Seven identical rings in each turbomolecular pump, 1,400 a year, hold the stators apart in high vacuum and centre their split halves. Taking the top of the lower stator's rim as zero, that rim is 0.5 mm thick and 122.7 mm across; the ring below it has a Ø122.86 step between −2.5 and −0.5 mm; the next rim lies at 6.3 mm, and the ring above closes round it with a Ø123 lip reaching down to 4.8 mm. All stand in a Ø126 housing bore under the push of a rubber ring, the housing itself having 0.07 mm of play a side on the body that centres the rotor, round Ø116 blades that turn at 54,000 rpm and can come 0.60 mm nearer by growth and bearing movement, and gas trapped behind the rings needs a way back to the blades.

Each ring has three jobs: set a 6.3 mm distance, keep two stator halves together, and stay clear of the blades. I turn it from 6061 tube and face the top parallel to the seat inside the lip, because errors add up through the stack.

A lip 2 mm deep, bored to 123 mm, closes round the halves with 0.15 mm a side and overlaps the ring below by 1.5 mm. It stops 0.5 mm short of that ring's shoulder, so the clamping force goes through the stator rims. The top carries the same 122.86 mm step for the next lip.

The 117.6 mm bore leaves 0.8 mm at the blade tips. Growth and movement use 0.60 mm, the ring's own play in the housing 0.07 mm, and the housing's play on the body another 0.07 mm. That is 0.74 mm, so in a 117.4 mm bore, with its 0.7 mm, the blades could rub by 0.04 mm. Mine leaves 0.06 mm, so a hard knock at speed still needs a test. The rings above these seven have the same play round blades of the same diameter, so I ask their designers for a 117.6 mm bore too. The outside is 125.86 mm, since thin rings are never quite round.

Twelve notches 3 mm wide cross the top, cut 0.5 mm below the shoulder, and let the trapped gas out under the next lip.

CAD program (CadQuery, mm):

```python
"""Outlet spacer."""

import cadquery as cq

STACK_SLIP = 0.07
EDGE = 0.4  # chamfer
OUTLET_PITCH = 6.8
SHROUD_R = 58.8  # 0.8 off the blade tips, which can come 0.74 nearer
STACK_R = 63
NEST_R = 61.5
NEST_H = 2
SHEET = 0.5
NOTCH_W, NOTCH_DROP, NOTCH_ANGLES = 3, 0.5, range(15, 180, 30)


def notches(body, floor):
    """Pump-out notches in the top of the ring being built."""
    bar = (
        cq.Workplane("XY", origin=(0, 0, floor))
        .rect(2 * STACK_R, NOTCH_W)
        .extrude(NOTCH_DROP + NEST_H)
    )
    for angle in NOTCH_ANGLES:
        body = body.cut(bar.rotate((0, 0, 0), (0, 0, 1), angle))
    return body


UPPER_FIT_R = STACK_R - STACK_SLIP
NEST_FIT_R = NEST_R - STACK_SLIP


def spacer_outside(height):
    r, step = UPPER_FIT_R, height - NEST_H
    return [(r, -NEST_H), (r, step - EDGE), (r - EDGE, step), (NEST_FIT_R, step), (NEST_FIT_R, height)]


SPACER_INSIDE = [(NEST_R + EDGE, -NEST_H), (NEST_R, EDGE - NEST_H), (NEST_R, 0), (SHROUD_R, 0)]


def make_spacer(outside, notch_drop):
    """Stands on a stator's rim at z = 0; its lip closes round the two halves and the ring below."""
    spacer = (
        cq.Workplane("XZ")
        .polyline([*outside, (SHROUD_R, outside[-1][1]), *SPACER_INSIDE[::-1]])
        .close()
        .revolve(360, (0, 0, 0), (0, 1, 0))
    )
    return notches(spacer, outside[-2][1] - notch_drop)


result = make_spacer(spacer_outside(OUTLET_PITCH - SHEET), NOTCH_DROP)
```
